Two places in each side frame of a tracked chassis need a wall across it, one on either side of the rear roller. One closes the frame's end, the other backs a crossbeam's web. Heights count from the axle line, widths from the frame's middle, in mm.

- Side plates: inner faces at ±82.
- Top plate: underside at 100, 8 thick, with slots for 30 × 6 tabs at ±45. A weld seam runs in each upper corner.
- Roller: 110 across, axis at height −99.6. The nearer wall's face stands 29.5 from that axis, the other's 36.
- Roller brackets: from 72 to 82 each side, with shoulders at −58 that should bear on the wall and reach 40 from the roller's axis.
- Load: 3.2 kN upward from each bracket.
- Wet mud; welded frame.
- Quantity: 2,000 a year.

Both places have the same width and heights, so one shape serves both. It is cut by laser from 6 mm S355, tumbled, and painted after welding.

The wall fills the 164 mm between the side plates. Two tabs, 8 mm high, set it in the top plate, and its upper corners are cropped by 8 mm to clear the seams.

The lower edge lies at −45, which leaves 7 mm to the roller at the nearer place. At each side a foot 10 mm wide goes down to −58 and stands on the bracket's shoulder. The feet thus set the brackets' height before welding. At the frame's end the shoulder reaches under only 4 of the foot's 6 mm. If that foot took a bracket's whole 3.2 kN, it would see 3,200 / (10 × 4) = 80 MPa.

The model, in FreeCAD:

```python
"""Rear wall. One closes the side frame, one backs the rear web of the rear beam.."""

import FreeCAD as App
import Part
from FreeCAD import Vector

SIDES = (-1, 1)
FRAME_HALF, PLATE_T = 88, 6
FRAME_INNER = FRAME_HALF - PLATE_T
PLATE_TOP = 100
TOP_T = 8
WALL_T = 6
WALL_LOW = -45
WALL_FOOT = -58
WALL_CROP = 8
TAB_L = 30
WALL_TAB_U = 45
BRACKET_T = 10
BRACKET_INNER = FRAME_INNER - BRACKET_T


def outline(points):
    """A closed outline."""
    corners = [Vector(x, y, 0) for x, y in points]
    return Part.Face(Part.makePolygon(corners + corners[:1]))


def tabs(places):
    """Tabs on a plate's upper edge, as high as the top plate is thick."""
    row = []
    for x in sorted(places, reverse=True):
        right, left = x + TAB_L / 2, x - TAB_L / 2
        top = PLATE_TOP + TOP_T
        row += [(right, PLATE_TOP), (right, top), (left, top), (left, PLATE_TOP)]
    return row


def wall(lower_edge):
    """A wall between the side plates; X points outboard. Its upper corners are cropped to clear their seams."""
    w, crop = FRAME_INNER, WALL_CROP
    return outline([
        *lower_edge,
        (w, PLATE_TOP - crop),
        (w - crop, PLATE_TOP),
        *tabs([k * WALL_TAB_U for k in SIDES]),
        (crop - w, PLATE_TOP),
        (-w, PLATE_TOP - crop),
    ])


def arch(low):
    """The lower edge of a wall that spans a roller and stands on its two brackets."""
    foot = [(BRACKET_INNER - 4, low), (BRACKET_INNER, low - 4), (BRACKET_INNER, WALL_FOOT), (FRAME_INNER, WALL_FOOT)]
    return [(-u, z) for u, z in reversed(foot)] + foot


result = wall(arch(WALL_LOW)).extrude(Vector(0, 0, WALL_T))
Part.show(result)
```
